- One-handed carrying handle at the side of a water tank. Datum: the tank's axis and the lid's top face.
- Fixing: two M5 screws, 13 mm below the datum face, 32° either side of the handle's middle. They enter a round skirt of 135.9 mm radius and 24 mm depth.
- Load: 270 N upward at the middle of the grip, the tank brim-full, without lasting set.
- Room for a gloved hand: 100 mm wide and 40 mm high above the lid.
- A 19 mm hose with its nozzle is hung through the same opening when not in use.
- Used outdoors, handled wet.
- 2,000 a year; a press tool is allowed.

Taken as a flat strap resting on its two legs, the grip sees 270 × 113 / 4 = 7.6 Nm. At 25.4 × 2.66 mm, less the rounding of its edges, that is about 265 MPa, so S355 steel is chosen over soft sheet. The real grip is dished, which stiffens it and turns a rounded underside to the fingers.

The strap rises about 77 mm clear of the lid, with some 113 mm between the legs and 26 mm corners. The legs narrow to about 11 mm above the feet.

The hung hose sets this height, for it shares the opening with the hand. It bows up on its way under the strap, where its top stands about 36 mm above the lid. That leaves the hand 77 − 36 = 41 mm, against the 40 mm asked, so the tank can be carried with the hose hung. A strap only 47 mm clear would leave 47 − 19 = 28 mm even above a hose lying flat, 12 mm short, and about 11 mm above the bowed one.

Each foot turns to lie flat on the skirt's tangent at its screw. It is 22 mm high, within the skirt's depth, and has a 5.8 mm hole.

A laser-cut blank is pressed to the dished arch in one tool, then trimmed and pierced, so the holes stay true. Cut upright through the bend that leads to the feet, the grip's upper edge toward the tank would come to about 32°, which can cut a bare hand. The strap is therefore trimmed square to the sheet there, and both its long edges are ground to a half circle of 1.33 mm radius. Where the legs narrow, their trimmed front edges are rounded to 1 mm by hand before painting; the program leaves these square. Paint protects it.

The part in CadQuery (millimetres):

```python
"""Carrying handle, in its place on the tank: z = 0 is the ground, the lid's top face is at z = 495, and the handle lies toward -X."""

import math

import cadquery as cq

LID_R = 135.9
SCREW_Z, SCREW_AT = 482, 32
LID_SCREWS = (180 - SCREW_AT, 180 + SCREW_AT, SCREW_AT, -SCREW_AT)  # two through the handle
M5_CLEAR = 5.8
HANDLE_T, HANDLE_TOP, HANDLE_CORNER = 2.66, 570, 26  # the hand has its room above the hung hose
HANDLE_EDGE, HANDLE_THROAT = (-147, 60.5), (-134.5, 55)  # across a leg: outer edge, deepest point
HANDLE_DISH, HANDLE_BEND = 25, 6
HANDLE_SIDE = ((-131, 480), (-134.5, 500), (-150, 548))  # the legs widen toward the grip; these trimmed edges are rounded to 1 mm by hand
TAB_BACK, TAB_END, TAB_H = 16, 8, 22


def radial(angle, radius, z):
    """A place on the side of the tank, its z pointing outward and its x downward."""
    c, s = math.cos(math.radians(angle)), math.sin(math.radians(angle))
    return cq.Workplane(cq.Plane(origin=(radius * c, radius * s, z), xDir=(0, 0, -1), normal=(c, s, 0)))


def on_tab(along):
    """A point of the handle's foot on the skirt's tangent, so far past its screw."""
    a = math.radians(180 - SCREW_AT)
    return cq.Vector(LID_R * math.cos(a) + along * math.sin(a), LID_R * math.sin(a) - along * math.cos(a), 0)


def strap_side(depth):
    """The corners of the strap's section, from outer edge to foot, so deep in its thickness."""
    edge, throat = cq.Vector(*HANDLE_EDGE, 0), cq.Vector(*HANDLE_THROAT, 0)
    back, end = on_tab(-TAB_BACK), on_tab(TAB_END)
    up = cq.Vector(0, 0, 1)
    n1, n2, n3 = [up.cross((q - p).normalized()) for p, q in ((edge, throat), (throat, back), (back, end))]

    # centres of the dish and the bend, which run straight into each other
    dish = throat + (n1 + n2) * (HANDLE_DISH / (1 + n1.dot(n2)))
    bend = back + (n2 + n3) * (HANDLE_BEND / (1 + n2.dot(n3)))
    across = (bend - dish).normalized()

    points = (
        edge + n1 * depth,
        dish - n1 * (HANDLE_DISH - depth),
        dish + across * (HANDLE_DISH - depth),
        bend - n3 * (HANDLE_BEND - depth),
        end + n3 * depth,
    )
    return [(p.x, p.y) for p in points]


def crest(a, b):
    """The middle of the half circle that rounds the strap's edge from a to b."""
    (ax, ay), (bx, by) = a, b
    return (ax + bx + by - ay) / 2, (ay + by + ax - bx) / 2


def handle_arch():
    """Grip and legs, a dished strap with both its long edges rounded."""
    (x, y), low = HANDLE_THROAT, SCREW_Z - TAB_H / 2
    path = (
        cq.Workplane("YZ", origin=(x, 0, 0))
        .moveTo(y, low)
        .lineTo(y, HANDLE_TOP - HANDLE_CORNER)
        .tangentArcPoint((y - HANDLE_CORNER, HANDLE_TOP), relative=False)
        .lineTo(HANDLE_CORNER - y, HANDLE_TOP)
        .tangentArcPoint((-y, HANDLE_TOP - HANDLE_CORNER), relative=False)
        .lineTo(-y, low)
    )
    inner, outer = strap_side(0), strap_side(HANDLE_T)
    return (
        cq.Workplane("XY", origin=(0, 0, low))
        .moveTo(*inner[1])
        .radiusArc(inner[2], -HANDLE_DISH)
        .radiusArc(inner[3], -HANDLE_BEND)
        .threePointArc(crest(inner[3], outer[3]), outer[3])
        .radiusArc(outer[2], HANDLE_BEND - HANDLE_T)
        .radiusArc(outer[1], HANDLE_DISH - HANDLE_T)
        .lineTo(*outer[0])
        .threePointArc(crest(outer[0], inner[0]), inner[0])
        .close()
        .sweep(path)
    )


def foot(way):
    """The foot on one side, a plate that runs on from the strap's bend."""
    inner, outer = strap_side(0), strap_side(HANDLE_T)
    corners = [(x, way * y) for x, y in (inner[3], inner[4], outer[4], outer[3])]
    return cq.Workplane("XY", origin=(0, 0, SCREW_Z - TAB_H / 2)).polyline(corners).close().extrude(TAB_H)


low, top = SCREW_Z - TAB_H / 2, HANDLE_TOP + HANDLE_CORNER
side = (
    cq.Workplane("XZ")
    .moveTo(*HANDLE_SIDE[0])
    .threePointArc(HANDLE_SIDE[1], HANDLE_SIDE[2])
    .lineTo(HANDLE_SIDE[-1][0], top)
    .lineTo(0, top)
    .lineTo(0, low)
    .lineTo(HANDLE_SIDE[0][0], low)
    .close()
    .extrude(LID_R, both=True)
)
handle = handle_arch().intersect(side).union(foot(1)).union(foot(-1))
for angle in LID_SCREWS[:2]:
    handle = handle.cut(radial(angle, LID_R, SCREW_Z).circle(M5_CLEAR / 2).extrude(1.5 * HANDLE_T, both=True))

result = handle
```
